An alternator's 480 V leads are joined in an open-topped steel box on its frame. The box needs a cover that a technician can take off from above.

- Box: 180 × 180 mm outside, with a flat rim.
- Threads: four M6, on a 160 × 160 mm square about the box's centre.
- Live cables run at least 30 mm below the rim.
- A person may lean on the cover with one hand: 250 N at the centre.
- It stands inside a ventilated housing, in warm air with some damp and dust.
- 1,500 a year.

The box already has a flat rim and corner threads, so the cover can be a plain plate: no folds, and one laser cut. It is 1.5 mm DC01 steel, powder coated against damp except round one screw.

Coated all over, the lid would have no sure earth: the coat can insulate it from the box, which is earthed with the alternator's frame, and a loose 480 V lead that touched the lid could leave it live. So a ring 16 mm across round one hole, on the top face, is masked from the powder, and the 14.2 mm flange of an M6 flange screw sits there on bare steel and earths the lid through its thread. A smear of contact grease under that flange keeps the damp off the bare ring.

Under 250 N at the centre, a plate of this thickness resting on the 180 mm rim sinks about 1.5 mm (0.0116 × 250 × 180² / 64,000 N mm). The cables are 30 mm away.

At 184 mm square it overhangs the box by 2 mm all round. That covers the rim even when the plate shifts in its 7 mm holes, and gives fingers an edge to lift. The four holes match the 160 mm square, so the lid fits at any quarter turn, but the bare ring must face up: upside down, all four screw heads would sit on powder and the sure earth would be lost.

CAD program (FreeCAD, mm):

```python
"""Terminal lid."""

import FreeCAD as App
import Part
from FreeCAD import Vector

T = 1.5  # panel sheet
CLEAR = 7
LEAD_BOX_XS = (2040, 2220)
LEAD_BOX_W = 180

length = LEAD_BOX_XS[1] - LEAD_BOX_XS[0] + 4
width = LEAD_BOX_W + 4
lid = Part.makeBox(length, width, T, Vector(-length / 2, -width / 2, 0))

hole_x = (LEAD_BOX_XS[1] - LEAD_BOX_XS[0] - 20) / 2
hole_y = (LEAD_BOX_W - 20) / 2
holes = [
    Part.makeCylinder(CLEAR / 2, T + 2, Vector(x, y, -1))
    for x in (-hole_x, hole_x)
    for y in (-hole_y, hole_y)
]
lid = lid.cut(holes)  # round one, mask 16 mm of the top face from the powder: its screw earths the lid

result = lid
Part.show(result)
```
